A toothed belt turns round an idler at the end of each belt axis. This part is the idler's fixed axle. Heights are in mm along the axle, from the face of the slide's web.

- Held for good in a 10 mm reamed hole in a sliding plate, from -18 to -8.
- Passes a slot 15 wide in the web, from -8 to 0.
- Carries a stack from 4.5 to 23.5: two 686 bearings (bore 6, inner ring 8.2 outside, outer ring 13) with a spacer between.
- The stack must stay on in use, and come off for new bearings.
- Belt's middle at 14; worst pull 400 N, sideways.
- A carriage passes at 28.
- 600 a year.

The bearings fix the journal at 6 mm, so the material has to carry the load. At the journal's root the belt pulls on a 9.5 mm lever: 400 x 9.5 / 21.2 = 179 MPa. Free-cutting stainless would leave little for the sharp corner there; 42CrMo4 does.

It is turned from bar, journal and clip groove first, then the spigot, and blackened. The spigot is 10.03 mm for a press fit, with a lead-in, and ends 0.5 mm inside the plate.

A 14 mm collar seats on the plate and passes the slot with 0.5 mm each side. Above it a step of 8 mm diameter, 1.5 high, touches only the inner ring, so the outer ring and idler turn free of the collar. The groove for a 5 mm E-clip starts at 24.15, which leaves 0.15 mm of play above the stack and a 0.5 mm ring on top of it. The tip ends at 26.65, 1.35 mm under the carriage.

The ring does at the clip what the step does at the collar. The clip is about 11 mm across and reaches some 1.4 mm past the inner ring all round, so on the bare stack the turning shield or outer ring could rub on it when the idler drifts that way. The ring is asked of the spacer's designer, one for each stud: 6.2 mm bore, 8 mm outside and 0.5 mm thick.

The model, in FreeCAD:

```python
"""Idler stud. Pressed into the slider up to its collar; an E-clip keeps the bearings on."""

import FreeCAD as App
import Part
from FreeCAD import Vector

BEARING = {"686": (6, 8.2, 13, 5), "6000": (10, 15.1, 26, 8), "7001": (12, 17.1, 28, 8)}  # bore, between the rings, outside, width
LEAD_IN = 0.5
WEB = 8
PULLEY_H = 19
BELT_Z = 14
PULLEY_Z = BELT_Z - PULLEY_H / 2
CLIP_RING_T = 0.5  # a ring under the clip keeps it off the turning outer ring
STUD_COLLAR, STUD_SPIGOT, STUD_PRESS, CLIP_Z, CLIP_GROOVE = 14, 10, 0.03, PULLEY_Z + PULLEY_H + CLIP_RING_T + 0.15, (5, 0.75)
SLIDER_T = 10


def cylinder(d, z1, z2):
    """A cylinder of diameter d about z, from z1 to z2."""
    return Part.makeCylinder(d / 2, z2 - z1, Vector(0, 0, z1))


def cone(d1, z1, d2, z2):
    """A cone about z, from diameter d1 at z1 to d2 at z2."""
    return Part.makeCone(d1 / 2, d2 / 2, z2 - z1, Vector(0, 0, z1))


foot, top, (root, width) = -WEB - SLIDER_T + 0.5, CLIP_Z, CLIP_GROOVE
spigot, journal = STUD_SPIGOT + STUD_PRESS, BEARING["686"][0]
stud = cone(spigot - 1, foot, spigot, foot + LEAD_IN).multiFuse([
    cylinder(spigot, foot + LEAD_IN, -WEB),
    cylinder(STUD_COLLAR, -WEB, PULLEY_Z - 1.5),
    cylinder(8, PULLEY_Z - 1.5, PULLEY_Z),
    cylinder(journal, PULLEY_Z, top),
    cylinder(root, top, top + width),  # DIN 6799
    cylinder(journal, top + width, top + 2),
    cone(journal, top + 2, journal - 1, top + 2.5),
])

result = stud.removeSplitter()
Part.show(result)
```
